- Lower half of the cover round a powered arm's elbow; it carries no load.
- Datum: elbow axis along x at the origin, z along the forearm, y up; mm.
- Upper half: meets this one at y 0, and can take a screw at x -21, z 38.
- Inside: a steel fork, its legs at x ±27 to ±29.5 and rounded 14 about the axis, its web at z 23.5 to 26. A servo fills x -12.5 to 33.5, y ±14, z 26 to 60, with an M2 thread in its front at (28, -9).
- In front of the servo: a fixed bearing seat, 36 across, to z 72.5. The turning forearm starts at z 74.
- Two bus sockets look down at x 23.5, z 35 and 51. Their plugs need openings of 8 x 12, and must go in with the cover on.
- The upper arm's hood, 57 wide, stands 22.5 behind the axis.
- 200 a year, indoors.

This is a thin shell round odd shapes, so it is printed in PA12, with 2.2 mm walls.

The cheeks are rounded at 16.5 mm about the elbow axis. That leaves 0.3 mm round the fork's legs and 6 mm to the hood, whatever the angle. They stand 57.6 mm apart. From z 23.5 on, the shell closes to its full width of 72 mm.

A collar with a 1.3 mm wall goes round the bearing seat and ends at z 71, short of the turning forearm.

Two screws hold the cover. One goes through the 2.5 mm front wall into the servo. The other sits in a 9 mm boss at x -21, where the servo's short end leaves room. Its head is sunk to 2.5 mm from the joint, so a short screw reaches the upper half.

Two 8 x 12 mm windows open the sockets, with 4 mm of wall between them.

The model, in FreeCAD:

```python
"""Elbow bottom cover."""

import FreeCAD as App
import Part
from FreeCAD import Vector
import math

X, Y, Z = Vector(1, 0, 0), Vector(0, 1, 0), Vector(0, 0, 1)
SIDES = (1, -1)
FOLLOWER_ROLL = 74
CLEAR = {2: 2.4, 3: 3.4, 4: 4.5, 6: 6.6}
HEAD_ROOM = {2: 4.2, 3: 6.2, 4: 7.6}
GAP = 0.3  # round printed pieces
WALL = 2.2
SHEET = 3
PLUG_WINDOW = (8, 12)
SIDE_SOCKET = -23.5
SOCKET_PAIR = 8
SERVO_HIGH, SERVO_ACROSS, SERVO_ROWS = 34, 9, (9, -9, -28)
HOOD_W = 57
ELBOW_W, ELBOW_D, ELBOW_CHEEK_R, ELBOW_END, ELBOW_TAPER = 72, 36, 16.5, 62.5, (-22, 36)
ELBOW_BOSS = (-21, 38)
SEAT_OD = 36
ROLL_FACE = 14


def outline(way, corners):
    """A face across X (drawn in y, z) or Y (x, z) through corners (u, v) or (u, v, radius)."""
    points = [Vector(0, c[0], c[1]) if way == X else Vector(c[0], 0, c[1]) for c in corners]
    turns = []
    for k, (p, c) in enumerate(zip(points, corners)):
        r = c[2] if len(c) > 2 else 0
        if not r:
            turns.append((p,))
            continue
        a = (points[k - 1] - p).normalize()
        b = (points[(k + 1) % len(points)] - p).normalize()
        half = a.getAngle(b) / 2
        reach = r / math.tan(half)
        middle = p + (a + b).normalize() * (r / math.sin(half) - r)
        turns.append((p + a * reach, middle, p + b * reach))
    edges = []
    for turn, following in zip(turns, turns[1:] + turns[:1]):
        if len(turn) > 1:
            edges.append(Part.Arc(*turn).toShape())
        if (following[0] - turn[-1]).Length > 1e-6:
            edges.append(Part.LineSegment(turn[-1], following[0]).toShape())
    return Part.Face(Part.Wire(edges))


def both_sides(half):
    """The corners of a symmetric outline from those on its +u side."""
    return [*half, *((-c[0], *c[1:]) for c in reversed(half))]


def span(size, middle=0):
    return middle - size / 2, middle + size / 2


def pad(way, face, between):
    """Extrudes a face along X or Y."""
    return face.translated(way * between[0]).extrude(way * (between[1] - between[0])).removeSplitter()


def plug_window(middle, between):
    """Round a socket whose long side lies along z."""
    wide, long = PLUG_WINDOW
    u, v = span(wide, middle[0]), span(long, middle[1])
    return pad(Y, outline(Y, [(u[0], v[0], 2), (u[1], v[0], 2), (u[1], v[1], 2), (u[0], v[1], 2)]), between)


FOLLOWER_J4 = FOLLOWER_ROLL - ROLL_FACE
ELBOW_WEB = FOLLOWER_J4 - SERVO_HIGH


def cheek_side(r, depth, shoulder, end, corner=3):
    """Side view of a fork's cover: round about the axis, and full depth from the shoulder on."""
    return outline(X, both_sides([(r, -r, r), (r, 2, 10), (depth / 2, shoulder, 10), (depth / 2, end, corner)]))


def roll_collar(depth, front, end):
    """The swelling of the cover over the bearing seat."""
    r = SEAT_OD / 2 + GAP + 1.3
    profile = outline(Y, [(0, front - 7), (depth / 2 - 1, front - 7), (r, front - 1), (r, end, 0.8), (0, end)])
    return profile.revolve(Vector(0, 0, 0), Z, 360)


def elbow_shell():
    half, slot, (toe, knee) = ELBOW_W / 2, HOOD_W / 2 + GAP, ELBOW_TAPER
    start = ELBOW_WEB - SHEET + 0.5

    shell = pad(X, cheek_side(ELBOW_CHEEK_R, ELBOW_D, start, ELBOW_END, 3.5), span(ELBOW_W))
    rims = [e for e in shell.Edges if abs(abs(e.CenterOfMass.x) - half) < 1e-4]
    shell = shell.makeFillet(3, rims)
    shell = shell.cut(pad(Y, outline(Y, [(-half, knee), (toe, ELBOW_END), (-half, ELBOW_END)]), span(ELBOW_D)))
    shell = shell.fuse(roll_collar(ELBOW_D, FOLLOWER_J4, FOLLOWER_ROLL - SHEET)).removeSplitter()

    inside = pad(X, cheek_side(ELBOW_CHEEK_R - WALL, ELBOW_D - 2 * WALL, start, FOLLOWER_J4, 1), span(ELBOW_W - 2 * WALL))
    taper = outline(Y, [(WALL - half, knee - 1), (toe + 1, FOLLOWER_J4), (WALL - half, FOLLOWER_J4)])
    shell = shell.cut(inside.cut(pad(Y, taper, span(ELBOW_D))))

    shell = shell.cut(Part.makeBox(2 * slot, ELBOW_D, start + ELBOW_D, Vector(-slot, -ELBOW_D / 2, -ELBOW_D)))
    shell = shell.cut(Part.makeCylinder(SEAT_OD / 2 + GAP, ROLL_FACE + GAP, Vector(0, 0, FOLLOWER_ROLL), -Z))
    for side in SIDES:
        at = Vector(-SERVO_ROWS[2], side * SERVO_ACROSS, ELBOW_END)
        shell = shell.cut(Part.makeCylinder(CLEAR[2] / 2, SHEET, at, -Z))
    boss = Part.makeCylinder(9 / 2, ELBOW_D - 2, Vector(ELBOW_BOSS[0], 1 - ELBOW_D / 2, ELBOW_BOSS[1]), Y)
    return shell.fuse(boss).removeSplitter()


half = ELBOW_D / 2
cover = elbow_shell().common(Part.makeBox(100, 50, 150, Vector(-50, -50, -50)))
screw = Vector(ELBOW_BOSS[0], -half, ELBOW_BOSS[1])
cover = cover.cut(Part.makeCylinder(HEAD_ROOM[3] / 2, half - 2.5, screw, Y))
cover = cover.cut(Part.makeCylinder(CLEAR[3] / 2, half, screw, Y))
for side in SIDES:
    cover = cover.cut(plug_window((-SIDE_SOCKET, FOLLOWER_J4 - SERVO_HIGH / 2 + side * SOCKET_PAIR), (-half, WALL - half)))

result = cover.removeSplitter()
Part.show(result)
```
